Diaphragm valves steer high-purity isopropyl alcohol through a chemical cabinet. This part contains the seat and carries the rest of the valve.

- Datum: where pipe axis and stem axis cross; heights run along the stem.
- Pipes: 316L, 19.05 mm outside, 15.85 mm bore, ending 45 mm either side. Flow up to 30 L/min at 7 bar, arriving under the plug.
- Plug: flat PCTFE, 23 mm; shuts at height 17, lifts 4 mm, pressed down with 520 N. Spring settings assume a mean seat circle of 21.5 mm.
- Diaphragm: 50 mm, its rim's underside at height 24, free inside 40 mm.
- Bonnet: 51.9 mm spigot, 58 mm shoulder at height 37; it must turn until clamped.
- Bonnet clamp: two M6 screws at (24, 24) and (-24, -24), reaching 18 mm below the shoulder.
- Bracket: flat face at height -16, two M5 screws at the same places, reaching 13 mm in.
- 440 a year.

At 440 a year, a casting would need a tool and still have to be machined at seat, bores and sealing faces. So the body is milled from solid 316L, which suits the liquid and the pipes, and electropolished.

The block is 60 x 60 x 53 mm. Its pipe ends are part of it and stand out 15 mm each side, ready for butt welding.

Liquid rises through a 20 mm bore to a seat ring 23 mm outside: a mean circle of 21.5 mm, as the springs need. Without pressure, the closed plug presses on it with 520 N / 101 mm² = 5.1 N/mm². Liquid at 7 bar lifts the plug with 0.7 N/mm² x 363 mm² = 254 N, which leaves 266 N, or 2.6 N/mm²: still over three times the liquid's pressure. Round the seat lies a 40 mm moat. A curved slot in its floor, 8.2 mm wide, leads to the outlet; its 278 mm² exceeds the 195 mm² of the 15.75 mm pipe bore.

A plain 52 mm recess lets the bonnet turn. The M6 threads sit in two opposite corners, 4.9 mm clear of it, and are 20 mm deep. The M5 threads below are 15 mm deep.

The part in CadQuery (millimetres):

```python
"""Valve body. The port at -x leads to the seat, the other to the moat round it."""

import math
import cadquery as cq

PITCH = {5: 0.8, 6: 1}
DRILL_POINT = 140
PIPE = 19.05
BORE = 15.75
VALVE = 45
VALVE_W = 60
VALVE_BACK = 16
VALVE_FACE = 37
VALVE_SCREWS = 48
SEAT_Z = 17
WEB_Z = 24
BONNET_SPIGOT = 52
TIE_THREAD = 20
MOUNT_THREAD = 15
SEAT_BORE, SEAT_D, MOAT_D, MOAT_Z, INLET_END, OUTLET_END = 20, 23, 40, 10.5, 2, 15
OUTLET_WAY = (8.2, 100, -3)  # a curved slot in the moat's floor: width, degrees, floor


def core_size(thread):
    return round(thread - PITCH[thread], 1)


def blind_hole(d, start, end):
    start, end = cq.Vector(*start), cq.Vector(*end)
    way = end - start
    point = cq.Solid.makeCone(d / 2, 0, d / 2 / math.tan(math.radians(DRILL_POINT / 2)), end, way)
    return cq.Workplane(cq.Plane(origin=start, normal=way)).circle(d / 2).extrude(way.Length).union(cq.Workplane(obj=point))


def tapped_hole(thread, mouth, way, depth):
    """Drilled two pitches deeper than it is tapped."""
    x, y, z = mouth
    drilled = blind_hole(core_size(thread), mouth, (x, y, z + way * (depth + 2 * PITCH[thread])))
    return cq.Workplane("XY", origin=mouth).circle(thread / 2).extrude(way * depth).union(drilled)


VALVE_HOLES = [(-VALVE_SCREWS / 2, -VALVE_SCREWS / 2), (VALVE_SCREWS / 2, VALVE_SCREWS / 2)]


def outlet_slot():
    w, degrees, floor = OUTLET_WAY
    middle = (SEAT_D + MOAT_D) / 4
    inner, outer = middle - w / 2, middle + w / 2
    c, s = math.cos(math.radians(degrees / 2)), math.sin(math.radians(degrees / 2))
    return (
        cq.Workplane("XY", origin=(0, 0, floor))
        .moveTo(outer * c, -outer * s)
        .threePointArc((outer, 0), (outer * c, outer * s))
        .tangentArcPoint((inner * c, inner * s), relative=False)
        .threePointArc((inner, 0), (inner * c, -inner * s))
        .tangentArcPoint((outer * c, -outer * s), relative=False)
        .close()
        .extrude(MOAT_Z - floor)
    )


t, floor = BONNET_SPIGOT / 2, OUTLET_WAY[2]

moat = (
    cq.Workplane("XZ")
    .polyline([
        (0, VALVE_FACE), (t, VALVE_FACE), (t, WEB_Z), (MOAT_D / 2, WEB_Z),
        (MOAT_D / 2, MOAT_Z), (SEAT_D / 2, MOAT_Z), (SEAT_D / 2, SEAT_Z), (0, SEAT_Z),
    ])
    .close()
    .revolve(360, (0, 0, 0), (0, 1, 0))
)

part = (
    cq.Workplane("XY", origin=(0, 0, -VALVE_BACK))
    .rect(VALVE_W, VALVE_W)
    .extrude(VALVE_BACK + VALVE_FACE)
    .union(cq.Workplane("YZ").circle(PIPE / 2).extrude(VALVE, both=True))
    .cut(moat)
    .cut(blind_hole(SEAT_BORE, (0, 0, SEAT_Z), (0, 0, floor)))
    .cut(blind_hole(BORE, (-VALVE, 0, 0), (INLET_END, 0, 0)))
    .cut(blind_hole(BORE, (VALVE, 0, 0), (OUTLET_END, 0, 0)))
    .cut(outlet_slot())
)
for x, y in VALVE_HOLES:
    part = part.cut(tapped_hole(6, (x, y, VALVE_FACE), -1, TIE_THREAD))
    part = part.cut(tapped_hole(5, (x, y, -VALVE_BACK), 1, MOUNT_THREAD))

result = part
```
